On the last of a feeder's three chain shafts only one of two sprocket places is used. Something must fill the empty place, so that the sprocket can't creep along the shaft and out of line with its chain.

- The shaft is 14.95 mm in diameter, with two flats 11.95 mm across over this length.
- The gap from the sprocket's hub to the circlip is 15.1 mm.
- The hub is 22 mm in diameter; the circlip's lugs reach 21.5 mm.
- It turns with the shaft, up to 168 rpm. It carries no torque, only light side thrust from the chain.
- It must slide on by hand during assembly.
- Quantity: 3,000 a year.

Nothing drives through this piece, so it needs no flats of its own. A round bore is enough, and the part becomes a plain ring that can be turned and parted off from free-cutting steel bar in one go.

The bore is 15.2 mm, 0.25 mm over the shaft, so the ring drops on by hand past the flats and the circlip groove.

Its length is 15 mm. That leaves 0.1 mm in the gap, enough for the circlip to snap into its groove and too little for the sprocket to wander.

The outside is 20 mm, slightly under the sprocket's hub. The wall is then 2.4 mm, which bears on the hub and on the circlip. Both outer edges have a 0.5 mm chamfer.

CAD program (FreeCAD, mm):

```python
"""Spacer."""

import FreeCAD as App
import Part
from FreeCAD import Vector

LEAD_IN = 0.5
SHAFT_D = 15
SPROCKET_HUB = 22
SPROCKET_L = 15


def section(points):
    """Half a round piece, as (radius, z) corners, ready to revolve about z."""
    corners = [Vector(r, 0, z) for r, z in points]
    return Part.Face(Part.makePolygon(corners + [corners[0]]))


def spacer_profile(length):
    bore = (SHAFT_D + 0.2) / 2
    outer = (SPROCKET_HUB - 2) / 2
    return [
        (bore, 0),
        (outer - LEAD_IN, 0),
        (outer, LEAD_IN),
        (outer, length - LEAD_IN),
        (outer - LEAD_IN, length),
        (bore, length),
    ]


profile = spacer_profile(SPROCKET_L)
spindle = section(profile).revolve(Vector(0, 0, 0), Vector(0, 0, 1), 360)

result = spindle
Part.show(result)
```
